This curved beam is the running track of an X-ray C and spans 185° about the orbit axis, from −102° to +83°. Its side faces are 204 mm apart, and each takes a hardened channel, 47 mm wide and 24 mm high, centred on radius 1,005 mm, in which guide rollers run; a stop sleeve with an M10 bolt closes each channel at −101° and +82°. A cable box and the X-ray tube's seats join it at radius 968 mm, two drive belts lie on its back at 1,040 mm, and a detector housing hangs at 66° to 78° by M10 screws; the rollers hold the whole C, about 184 kg, with some 1.8 kN m of bending, and 150 are needed yearly.

One constant section over 3.2 m of arc suits an extrusion. I take 6063, roll it soft and age it afterwards to T6.

Two hollow cells of 54 × 63 mm lighten the 72 × 204 mm section, with an 8 mm web between them. The groove floors are 10 mm thick and hold the channels' screws and the stop bolts. The outer wall is 10 mm, for the belt fixings, and the inner one 8 mm.

The section modulus is about 118,000 mm³, so 1.8 kN m gives 15 MPa. Across a pair of the housing's 20 mm holes it falls to about 101,000 mm³, and the same moment would give 18 MPa there, and some three times that, 54 MPa, at a hole's edge: about a third of what 6063-T6 bears before it yields. Stiffness and accuracy matter more than strength.

Rolling and welding both distort the grooves, and the rollers would feel it. They are therefore milled to 47 × 25 mm after welding. The detector housing's screws are driven through 20 mm holes in the back, so their heads lie inside the cells, clear of the belts' surface.

Without holes, channels, stops, belts and detector housing couldn't be fixed to the track. It has 52, drilled once the grooves are milled:
- for the housing, six 20 mm holes in the outer wall, at 66°, 72° and 78° and 55 mm to each side of the middle, with 11 mm holes behind them in the inner wall;
- for the stop bolts, an 11 mm hole through each groove floor at −101° and +82°, on radius 1,005 mm;
- for the channels, ten M4 threads through each groove floor on radius 993 mm, evenly spaced from −99.03° to +80.03°, since whole degrees would miss the channels' countersinks by 0.5 mm at the ends;
- for the belts, eight M5 threads through the outer wall at −100° and eight at +81.1°. Each eight lie about y = 2 mm: three in a row 31 mm to either side, 20 mm apart along the belt, and one 45 mm to either side.

The part in OpenSCAD (millimetres):

```openscad
// C track.

$fn = 24;
BOW_FN = 240;
FILLET_FN = 16;
eps = 0.01;

ROLLER_D = 40;
// a steel channel lines each groove: its flanges bear on the bare flanks, and the side rollers run on its web
RACE_H = 24;
RACE_T = 3;
ROLLER_PLAY = 1;
GROOVE_W = ROLLER_D + 2 * RACE_T + ROLLER_PLAY;
GROOVE_DEPTH = RACE_H + 1;
C_R = [862, 968, 1040];
C_W = 204;
C_TRACK = 1005;
C_ANGLES = [-102, 83];
C_WALL = 8;
SIDES = [-1, 1];
FLOOR = C_W / 2 - GROOVE_DEPTH;  // from the track's middle to a groove's floor


// A section, drawn as (radius, y), swept round the orbit's axis.
module bowed(angles) {
    rotate([-90, 0, 0])
        rotate([0, 0, 180 + angles[0]])
            rotate_extrude(angle = angles[1] - angles[0], $fn = BOW_FN)
                children();
}


// The section across the track.
module track_section() {
    difference() {
        hull()
            for (s = SIDES) {
                translate([C_R[1] + 1, s * (C_W / 2 - 1)]) circle(1, $fn = FILLET_FN / 2);
                translate([C_R[2] - 4, s * (C_W / 2 - 4)]) circle(4, $fn = FILLET_FN);
            }
        for (s = [0, 1]) mirror([0, s]) {
            // groove
            translate([C_TRACK - GROOVE_W / 2, FLOOR])
                square([GROOVE_W, GROOVE_DEPTH + eps]);
            // cell
            translate([C_R[1] + C_WALL, 4])
                offset(r = 4, $fn = FILLET_FN) offset(delta = -4)
                    square([C_R[2] - 10 - C_R[1] - C_WALL, FLOOR - 10 - 4]);
        }
    }
}


// A hole along +z; tap is its thread's diameter. Threads are plain, at their major diameter.
module hole(d, depth, tap = 0, tap_depth = 0) {
    tip = 0.3 * d;
    mouth = (tap > 0 ? tap : d) / 2;
    thread = tap > 0 ? [[mouth, tap_depth], [d / 2, tap_depth]] : [];
    rotate_extrude($fn = tap > 0 ? 16 : 24)
        polygon(concat([[0, -1], [mouth, -1]], thread, [[d / 2, depth - tip], [0, depth]]));
}


// Places a hole at a point, towards the orbit's axis, both turned by angle round that axis.
module inward(angle, at) {
    rotate([0, angle, 0]) translate(at) rotate([0, 90, 0]) children();
}


// Places a hole in the groove's floor on side s, towards the track's middle.
module into_floor(angle, x, s) {
    rotate([0, angle, 0]) translate([x, s * FLOOR, 0]) rotate([s * 90, 0, 0]) children();
}


module holes() {
    for (s = SIDES) {
        // the detector housing's screws: a way in for the head, and the hole behind it
        for (angle = [66, 72, 78]) {
            inward(angle, [-C_R[2], s * 55, 0]) hole(20, 18);
            inward(angle, [-C_R[1] - C_WALL, s * 55, 0]) hole(11, 12.5);
        }
        // The stop bolts, the channels' M4 threads, and the M5 threads for the belts' seats and clamps
        for (angle = [-101, 82])
            into_floor(angle, -C_TRACK, s) hole(11, 15);
        for (k = [0:9])
            into_floor(179.06 * k / 9 - 99.03, 12 - C_TRACK, s) hole(3.3, 14, 4, 11.4);
        for (angle = [-100, 81.1], p = [[31, -20], [31, 0], [31, 20], [45, 0]])
            inward(angle, [-C_R[2], 2 + s * p[0], p[1]]) hole(4.2, 14.7, 5, 11.6);
    }
}


difference() {
    bowed(C_ANGLES) track_section();
    holes();
}
```
